Between a thruster's motor, 50 mm across, and its propeller hub, 17.5 mm across, water needs a smooth path. The piece that gives it turns with both, at 4,000 rpm. It should also steady the 8 mm shaft, which otherwise stands free between them.

Zero is the motor's rear face. From it a pilot of 33.96 mm stands 4 mm high, with four M3 threads, 6 mm deep, on a 26 mm circle in its end. The hub starts at 33.2. A fixed guard ring with a bore of 49.5 mm surrounds your piece from 22 to 24, and water must pass between them. The ring is fitted after your piece.

The propeller is driven by the shaft, so no driving torque comes through here. Screws must be reachable from behind before the propeller is fitted. Salt water, 500 a year.

A round fairing that runs at 4,000 rpm should be turned, so it is true to its bore. I take 6061 bar and anodise it. The outline is one arc from 50 mm through 38 to 17.5 mm over a length of 33, which leaves 0.2 mm to the hub. At the guard it is about 31 mm across, so some 9 mm stay open for water all round.

A 34 mm recess, 4 mm deep, centres it on the motor's pilot. Four M3 screws hold it. Their 7 mm recesses run in from the tail to 7 mm above the seam, so M3 x 8 screws get 5 mm of thread. The recesses break out through the tapering surface. I accept those pockets, because they keep the fixing reachable from behind.

The bore is 8 mm. Two M3 set screws, opposite each other at 22.5 mm, press on the shaft and take up its play close to the propeller. They stand at 45 degrees, between the recesses. These two miss the demand for access from behind: a key reaches them only from the side, where the guard ring later stands in its way. They must be tightened before the ring is fitted, and it has to come off before they can be undone. To meet the demand, both must go and the bore alone must steady the shaft, as a close sliding fit: 8 H7, measured with the anodising on.

The part in FreeCAD (millimetres):

```python
"""Tail cone."""

import math
import FreeCAD as App
import Part
from FreeCAD import Vector

EDGE = 0.3
LEAD_IN = 0.5
CLEAR = {2: 2.4, 2.5: 2.7, 3: 3.4, 4: 4.5}
CAN_D = 50
RING_PILOT_D, RING_PILOT_L = 34, 4
SET_THREAD_R = 11
SHAFT_D = 8
CONE_L = 33
CONE_MID_D = 38
CONE_PCD, CONE_RECESS_D = 26, 7
CONE_SEAT = 7
CONE_SET_X, CONE_SET_ANGLE = 22.5, 45
HUB_D = 17.5


def polar(r, angle):
    return r * math.cos(math.radians(angle)), r * math.sin(math.radians(angle))


def ring_of(diameter, count, start=0):
    return [polar(diameter / 2, start + k * 360 / count) for k in range(count)]


CONE_HOLES = ring_of(CONE_PCD, 4)
CONE_SET_ANGLES = (CONE_SET_ANGLE, CONE_SET_ANGLE + 180)


def cone_radius(z):
    """The tail cone's radius at z, on the arc through its three diameters."""
    arc = Part.Circle(Vector(CAN_D / 2, 0, 0), Vector(CONE_MID_D / 2, 0, CONE_L / 2), Vector(HUB_D / 2, 0, CONE_L))
    return arc.Center.x + math.sqrt(arc.Radius**2 - (z - arc.Center.z) ** 2)


def cone_profile():
    """The half section in the XZ plane, with the pilot recess, the shaft bore and their lead-ins."""
    pilot_r, shaft_r = RING_PILOT_D / 2, SHAFT_D / 2
    rim = Vector(cone_radius(EDGE), 0, EDGE)
    hub = Vector(HUB_D / 2, 0, CONE_L)
    curve = Part.Arc(rim, Vector(CONE_MID_D / 2, 0, CONE_L / 2), hub).toShape()
    lines = Part.makePolygon([
        hub,
        Vector(shaft_r, 0, CONE_L),
        Vector(shaft_r, 0, RING_PILOT_L + LEAD_IN),
        Vector(shaft_r + LEAD_IN, 0, RING_PILOT_L),
        Vector(pilot_r, 0, RING_PILOT_L),
        Vector(pilot_r, 0, LEAD_IN),
        Vector(pilot_r + LEAD_IN, 0, 0),
        Vector(CAN_D / 2 - EDGE, 0, 0),
        rim,
    ])
    return Part.Face(Part.Wire([curve] + lines.Edges))


cone = cone_profile().revolve(Vector(0, 0, 0), Vector(0, 0, 1), 360)

for x, y in CONE_HOLES:
    cone = cone.cut(Part.makeCylinder(CONE_RECESS_D / 2, CONE_L - CONE_SEAT, Vector(x, y, CONE_SEAT)))
    cone = cone.cut(Part.makeCylinder(CLEAR[3] / 2, CONE_L, Vector(x, y, 0)))

for a in CONE_SET_ANGLES:
    outward = Vector(*polar(1, a), 0)
    height = Vector(0, 0, CONE_SET_X)
    cone = cone.cut(Part.makeCylinder(CLEAR[3] / 2, CAN_D / 2 - SET_THREAD_R, outward * SET_THREAD_R + height, outward))
    cone = cone.cut(Part.makeCylinder(3 / 2, CAN_D / 2 - SHAFT_D / 4, outward * (SHAFT_D / 4) + height, outward))

result = cone
Part.show(result)
```
